The robot's carriage is driven by a pinion that hangs under its deck plate and runs along a rack. We need a guard that keeps fingers and scrap out from the front and from below. It travels with the carriage.

Measure from the pinion's axis and the plate's underside. The pinion is 78 mm across its tips and hangs from 19 to 47 mm down; its end screw reaches 59 mm. The axis can shift 1.5 mm either way, to or from the rack, when the mesh is set. The rack's tooth tips are 33 mm behind the axis, and so is the front of the pad below them. From 74 mm down, a beam comes within 23 mm of the axis. The plate is steel, 25 mm thick, and runs on 132 mm in front of the axis. Two flat sheets, 2 mm thick, will close the guard's ends. Oil and scale about; 120 a year.

One strip of 2 mm DC01, cut by laser and bent twice, covers both open sides: a floor under the pinion, a wall in front, and a flange turned forwards against the deck plate. No press tool is needed, and the flange's two 7 mm holes for M6 can be reached from below without taking the guard apart.

The wall's inner face is 43 mm from the axis, 4 mm clear of the tooth tips. That leaves 2.5 mm when the mesh is set fully forwards. The floor's top lies 63 mm down, 4 mm under the end screw, and its underside stays 9 mm above the beam. At the rear the floor stops 4 mm short of the rack and its pad, so it can't rub along the track.

The strip is 92 mm wide. With a 2 mm sheet set inside each end, 88 mm remain for the 78 mm pinion. The inside bend radius is 2 mm, equal to the thickness.

The model, in CadQuery:

```python
"""Pinion shield. The pinion's axis stands at x = 0, y = -293, and the deck plate's underside lies at z = 234; the front is toward -y."""

import cadquery as cq

SLEEPER_SEAT = 18
BEAM = (120, 120, 5)
BEAM_FOOT = (60, 186, 22)
PAD_T = 23
PAD_Z = SLEEPER_SEAT + BEAM_FOOT[2] + BEAM[1] + PAD_T
BLOCK = (112, 70, 55)
MODULE = 3
RACK_Y = -257
DRIVE_TEETH = 24
DRIVE_Y = RACK_Y - MODULE * DRIVE_TEETH / 2
PLATE_T = 25
BLOCK_SEAT = 4
PLATE_Z = PAD_Z + BLOCK[2] + PLATE_T - BLOCK_SEAT
HOOD_T = 2
SHIELD_W, SHIELD_Y, SHIELD_Z = 92, (DRIVE_Y - 45, RACK_Y - 7), (PAD_Z - 14, PLATE_Z - PLATE_T - HOOD_T)  # round the track pinion
SHIELD_SCREWS = [(x, SHIELD_Y[0] - 16) for x in (-30, 30)]


def make_pinion_shield():
    (front, rear), (low, high) = SHIELD_Y, SHIELD_Z
    inner = HOOD_T  # the inside radius is one thickness
    outer = inner + HOOD_T
    return (
        cq.Workplane("YZ")
        .moveTo(rear, low)
        .lineTo(front + outer, low)
        .tangentArcPoint((front, low + outer), relative=False)
        .lineTo(front, high - inner)
        .tangentArcPoint((front - inner, high), relative=False)
        .lineTo(front - 28, high)
        .lineTo(front - 28, high + HOOD_T)
        .lineTo(front - inner, high + HOOD_T)
        .tangentArcPoint((front + HOOD_T, high - inner), relative=False)
        .lineTo(front + HOOD_T, low + outer)
        .tangentArcPoint((front + outer, low + HOOD_T), relative=False)
        .lineTo(rear, low + HOOD_T)
        .close()
        .extrude(SHIELD_W / 2, both=True)
        .faces(">Z")
        .workplane(origin=(0, 0, high + HOOD_T))
        .pushPoints(SHIELD_SCREWS)
        .hole(7, HOOD_T)
    )


result = make_pinion_shield()
```
